Two loose steel rods weight one side of a mopping robot and must not rattle or leave their cradles when it is carried upside down. Taken from the robot's centre and the floor, the rods are 11.1 mm thick, 55 mm long and 42 g each, with centres at x = −47.9, y = ±22.8 mm and tops at 20.6 mm, lying at ±37° to the x axis so that they close toward −x. A 20 x 10 mm foam pad, 3 mm thick and to be squeezed to 2 mm, goes on top of each rod's middle. Two 5.4 mm bosses at x = −47, y = ±8 mm end at 22.6 mm and take 2.6 mm screws from above, and a round wall of 37 mm radius about the centre must stay clear; the need is 100,000 a year, hidden inside the housing.

One piece can hold both rods, because the two bosses lie between them. It is a flat ABS plate, 2 mm thick, with two arms that follow the V of the rods and cover both foam pads. Its inner edge stays more than 3 mm clear of the round wall.

The plate sits on the bosses at 22.6 mm, 2 mm above the rods. Tightening the screws therefore squeezes the 3 mm foam by a third and no further, whatever the torque. The foam takes up tolerance on rods and cradles, and each rod weighs only 0.4 N.

The foam pushes on the arms about 15 mm outside the screws. A rib 4 mm high and 50 mm long runs across the plate and stops them from lifting.

Collars 1.5 mm deep drop over the bosses, so the plate finds its place before the screws go in. Everything draws straight from a simple two-part mould.

The part in CadQuery (millimetres):

```python
"""Ballast clamp. x and y run from the robot's centre; z = 0 is the plate's underside, 22.6 mm above the floor."""

import math
import cadquery as cq

WALL = 2
RIB = 1.2
RIB_DRAFT = 0.6
LEAD = 0.3  # lead-in chamfers
BIG = dict(hole=2.9, boss=5.4)
CLAMP_SCREWS = [(-47, 8), (-47, -8)]
CLAMP = [(-72, -11), (-42, -36), (-33, -24), (-41, -11), (-41, 11), (-33, 24), (-42, 36), (-72, 11)]


def lean(height, angle=RIB_DRAFT):
    """How far a drafted wall leans over that height."""
    return abs(height) * math.tan(math.radians(angle))


def collar(d, bore, root, tip, lead=LEAD):
    """A drafted round collar, d across at its tip, with a lead-in at the mouth of its bore."""
    return (
        cq.Workplane("XZ")
        .polyline([
            (bore / 2, root),
            (d / 2 + lean(tip - root), root),
            (d / 2, tip),
            (bore / 2 + lead, tip),
            (bore / 2, tip + math.copysign(lead, root - tip)),
        ])
        .close()
        .revolve(360, (0, 0), (0, 1))
    )


clamp = (
    cq.Workplane("XY")
    .polyline(CLAMP)
    .close()
    .extrude(WALL)
    .edges("|Z")
    .fillet(3)
    .pushPoints(CLAMP_SCREWS)
    .circle(BIG["hole"] / 2)
    .cutThruAll()
)

rib = (
    cq.Workplane("XY", origin=(CLAMP_SCREWS[0][0] - 5, 0, WALL))
    .rect(RIB + 0.2, 50)
    .extrude(4, taper=RIB_DRAFT)
)
clamp = clamp.union(rib)

boss = collar(BIG["boss"] + 2.8, BIG["boss"] + 0.3, 0, -1.5)
for x, y in CLAMP_SCREWS:
    clamp = clamp.union(boss.translate((x, y, 0)))

result = clamp
```
